A toy dragon's film wing needs a root that hinges on the body and is lifted by a cam. Measure outward from the hinge axis.

- Hinge: a fixed 2.6 mm bar, 15 mm long between collars 5.6 mm across. A child must fit the part by hand.
- Motion: 8 to 40° above level, about 1.2 beats a second.
- Cam: radius 4.2 to 9 mm, its shaft 13 mm below the hinge and square to it. Its rim lies 5.7 to 10.5 mm outward, behind a window 20.8 mm long.
- Wing: 0.4 mm film, 3 g, its weight centred 88 mm out, with holes of 4.2 mm at 14 and 7.6 mm at 23.3.
- Retainer, clamping the film from the other face: a 4 mm peg at 14, and two prongs at 23.3 with barbs 7.1 mm across that catch 3.35 mm below the film.
- If a child holds the wing, the cam pushes with about 13 N at 8° and 7 N at 40°.
- One design for both sides; 100,000 a year.

A closed hinge eye couldn't go over a bar fixed at both ends, so the holder snaps on. Three jaws sit side by side, two over the bar and one under it. Their lips leave 2.3 mm for a 2.6 mm bar. Staggered like this they also leave a two-plate mould without a slide. The clip is 14.4 mm long, which gives 0.3 mm of play at each collar.

A fin with a rounded tip reaches 9.1 mm below the hinge to ride on the cam, and a rib backs it. With 7 N on a raised wing, 4.5 N bends the 2.6 mm beyond the rib, about 3 MPa, which ABS carries easily.

An arm 9.8 mm wide and 4.3 thick supports the film to 49 mm out. A crush socket takes the retainer's peg. The first large hole narrows to 6.4 mm, and the barbs snap under that ledge. Symmetry about the span lets one moulding serve both wings.

The model, in CadQuery:

```python
"""Wing holder."""

import math
import cadquery as cq

WALL = 1.6
DRAFT = 0.7
SHALLOW = 3  # faces to this depth need no draft
PLAY = 0.3
GRIP = 0.08  # of a peg between the flats of its socket
LEAD = 0.3  # lead-in chamfer
HINGE_BAR = 2.6
HINGE_HALF = 7.5
WING_SEAT = -1.2
HOLDER_HOLES, HOLDER_HOLE, HOLDER_W, HOLDER_T = (23.3, 33.8, 44.3), 7.4, 9.8, 4.3
ROOT_PEG_Y, ROOT_PEG = 14, 4
LEDGE = (0.5, 3.3)
FIN_Y, FIN_TIP, FIN_R = 5.4, -9.1, 2.5


def revolved(profile, y):
    """A solid of revolution about z through (radius, z) points, closed to the axis."""
    points = [(0, profile[0][1]), *profile, (0, profile[-1][1])]
    return cq.Workplane("XZ", origin=(0, y, 0)).polyline(points).close().revolve(360, (0, 0, 0), (0, 1, 0))


def taper(z0, z1):
    return abs(z1 - z0) * math.tan(math.radians(DRAFT))


bore_r, back, under = (HINGE_BAR + PLAY) / 2, HINGE_BAR / 2 + PLAY, WING_SEAT - HOLDER_T - 0.1
root = WING_SEAT - 1

plate = (
    cq.Workplane("XY", origin=(0, 0, WING_SEAT))
    .polyline([(-7, 3), (7, 3), (9.4, 8), (9.4, 16.5), (-9.4, 16.5), (-9.4, 8)])
    .close()
    .extrude(-1.8)
    .edges("|Z and (>X or <X)")
    .fillet(3)
)

y0, y1 = ROOT_PEG_Y - 3.6, HOLDER_HOLES[-1] + HOLDER_W / 2
arm = (
    cq.Workplane("XY", origin=(0, (y0 + y1) / 2, WING_SEAT))
    .placeSketch(cq.Sketch().rect(HOLDER_W, y1 - y0).vertices().fillet(3.4))
    .extrude(-HOLDER_T, taper=DRAFT)
)

# Ribs, thick at the root and thinner toward the tip
fin = (
    cq.Workplane("XZ", origin=(0, FIN_Y, 0))
    .polyline([(-5.2, root), (-1.95, FIN_TIP), (1.95, FIN_TIP), (5.2, root)])
    .close()
    .extrude(2.2, both=True)
    .edges("|Y and <Z")
    .fillet(FIN_R)
    .intersect(
        cq.Workplane("XY", origin=(0, FIN_Y, root)).rect(20, 2.2).extrude(FIN_TIP - 0.5 - root, taper=1.5)
    )
)
rib = (
    cq.Workplane("YZ")
    .polyline([(FIN_Y, root), (FIN_Y, FIN_TIP + 2.6), (ROOT_PEG_Y - 3, WING_SEAT - 3), (ROOT_PEG_Y - 3, root)])
    .close()
    .extrude(1.4, both=True)
    .intersect(cq.Workplane("XY", origin=(0, 0, root)).rect(1.4, 40).extrude(FIN_TIP - root, taper=1.5))
)
holder = plate.union(arm).union(fin).union(rib)

# Pockets between the holes
bottom = cq.Workplane("XY", origin=(0, 0, WING_SEAT - HOLDER_T))
pitch = HOLDER_HOLES[1] - HOLDER_HOLES[0]
pockets = (
    bottom.pushPoints([(0, y + pitch / 2) for y in HOLDER_HOLES[:-1]])
    .rect(HOLDER_W - 2.4, pitch - 7.2)
    .extrude(HOLDER_T - WALL)
)
for y in HOLDER_HOLES:
    pockets = pockets.cut(
        cq.Workplane("XY", origin=(0, y, WING_SEAT - HOLDER_T))
        .circle(HOLDER_HOLE / 2 + 0.95)
        .extrude(HOLDER_T - WALL)
    )
holder = holder.cut(pockets)

# The clip has its jaws side by side: two over the bar and one under it
spine = (
    cq.Workplane("YZ")
    .polyline([
        (back, 2),
        (back + 1.4, 1.2),
        (back + 2.2, WING_SEAT),
        (back + 2.2, WING_SEAT - 1.8),
        (back, WING_SEAT - 1.2),
    ])
    .close()
    .extrude(HINGE_HALF - 0.3, both=True)
)
holder = holder.union(spine)
for x0, x1, s in ((0.3 - HINGE_HALF, -3.4, 1), (-2.4, 2.4, -1), (3.4, HINGE_HALF - 0.3, 1)):
    side = cq.Workplane("YZ", origin=(x0, 0, 0))
    window = (
        side.polyline([(-0.9, s * 0.6), (-0.9, s * 4), (back + 0.4, s * 4), (back + 0.4, s * 0.6)])
        .close()
        .extrude(x1 - x0)
    )
    jaw = (
        cq.Workplane("YZ", origin=(x0, 0, 0))
        .circle(bore_r + 1.2)
        .circle(bore_r)
        .extrude(x1 - x0)
        .intersect(window)
    )
    holder = holder.union(jaw)

# A socket for the root peg, with a lead-in and eight flats that the peg crushes
flats = (
    cq.Workplane("XY", origin=(0, ROOT_PEG_Y, WING_SEAT + 0.1))
    .polygon(8, (ROOT_PEG - GRIP) / math.cos(math.pi / 8))
    .extrude(-SHALLOW - 0.1)
)
lead = revolved([(ROOT_PEG / 2 + LEAD, WING_SEAT + 0.1), (ROOT_PEG / 2 - 0.1, WING_SEAT - LEAD)], ROOT_PEG_Y)
core_r = ROOT_PEG / 2 - 0.1 - taper(WING_SEAT, under)
core = revolved([(core_r, under), (core_r + taper(under, root), root)], ROOT_PEG_Y)
holder = holder.cut(flats).cut(lead).cut(core)

# Holes with a lead-in; past the length of a peg they narrow with the core's draft
hole_r = HOLDER_HOLE / 2
for y in HOLDER_HOLES[1:]:
    holder = holder.cut(
        revolved(
            [
                (hole_r + LEAD, WING_SEAT + 0.1),
                (hole_r, WING_SEAT - LEAD + 0.1),
                (hole_r, WING_SEAT - SHALLOW),
                (hole_r - taper(WING_SEAT, under), under),
            ],
            y,
        )
    )

# The first hole has a ledge
ledge_r, top = hole_r - LEDGE[0], WING_SEAT + 0.1
holder = holder.cut(revolved([(ledge_r, under), (ledge_r + taper(under, top), top)], HOLDER_HOLES[0]))
holder = holder.cut(
    cq.Workplane("XY", origin=(0, HOLDER_HOLES[0], under)).circle(hole_r).extrude(WING_SEAT - LEDGE[1] - under)
)

result = holder
```
